An electromagnetic door lock is let through the 2 mm end frame of a pass box, and its back, with a sensor and their leads, must be shut off from the clean chamber behind. From the lock's centre, and seen from the door, its body is 80 x 28 mm and reaches 20 behind the frame, its screws lie 49 to either side, the sensor 75 to the left, and a 20 mm cable hole 45 left and 60 up; the chamber's opening ends 21 below, and the deck over the chamber, 101 up, should share the 600 N with which a pulled door loads the lock. Two such covers stand at opposite ends of a chamber 516 deep and must centre a 450 deep filter to ±3 as it is lifted between them; they're wiped with alcohol or peroxide, and 600 are needed a year.

The cover is a pan, 200 x 119 and 30 deep, laser-cut from 1.2 mm stainless 304 and folded on four sides. Its open side goes against the frame and is welded to it airtight all round, and the slits at its corners are welded shut, so no air passes from the lock's cut-out to the chamber.

The depth comes from the filter: (516 - 450) / 2 - 30 = 3 mm of play at each end. Inside, 28.8 remains, which leaves 8.8 behind the lock for its leads.

In height the pan runs from 18 below the lock's centre, 3 clear of the chamber's opening, to 101 above it, where its top flange is welded to the deck. Pan and frame together form a closed box, much stiffer than the flat frame alone, and this carries the lock's 600 N up into the deck.

It reaches 130 to the left and 70 to the right, round sensor, cable hole and both screws.

The part in build123d (millimetres):

```python
"""Lock box, seen from the chamber: y up, the middle of its outer face at the origin, its open side at z = -30 against the frame. The lock's centre is at x = -30, y = -41.5."""

from build123d import *

SKIN = 1.2
SEAM = 0.15  # fitting gap at a welded edge
RELIEF = 0.3  # a bend stops this short of the next one at a corner
LOCK_BOX_W, LOCK_BOX_H, LOCK_BOX_D = 200, 119, 30


def outline(*corners):
    """A face through corners (x, y) or (x, y, radius)."""
    face = Face(Wire.make_polygon([c[:2] for c in corners]))
    for x, y, *radius in corners:
        if radius:
            face = face.fillet_2d(radius[0], [face.vertices().sort_by_distance((x, y))[0]])
    return face if face.normal_at().Z > 0 else -face


def folded(t, *corners):
    """The section of a folded sheet. The metal lies left of the corners; a third number is an inside radius other than t."""
    points = [Vector(c[:2]) for c in corners]
    lefts = [Vector(0, 0, 1).cross(b - a).normalized() for a, b in zip(points, points[1:])]
    near, far = [], []
    for corner, point, before, after in zip(corners, points, lefts[:1] + lefts, lefts + lefts[-1:]):
        across = point + (before + after) * (t / (1 + before.dot(after)))
        inside, turn = (*corner, t)[2], before.cross(after).Z
        radii = ([], []) if abs(turn) < 1e-9 else ([inside + t], [inside]) if turn > 0 else ([inside], [inside + t])
        near.append((point.X, point.Y, *radii[0]))
        far.append((across.X, across.Y, *radii[1]))
    return outline(*near, *far[::-1])


def channel(t, width, legs):
    """A U section with its back on y = 0 and its legs down."""
    return folded(t, (width / 2, -legs), (width / 2, 0), (-width / 2, 0), (-width / 2, -legs))


width = LOCK_BOX_W
height = LOCK_BOX_H
depth = LOCK_BOX_D

corner = 2 * SKIN + RELIEF  # a bend relief at each corner, which the weld fills
with BuildPart() as part:
    for plane, across, along in ((Plane.XZ, width, height), (Plane.YZ, height, width)):
        extrude(plane * channel(SKIN, across, depth), along / 2 - corner, both=True)
        with BuildSketch(plane), Locations((0, -depth)), GridLocations(across - SKIN, 0, 2, 1):
            Rectangle(SKIN, depth - corner, align=(Align.CENTER, Align.MIN))
        extrude(amount=along / 2 - SKIN - SEAM, both=True)

result = part.part
```
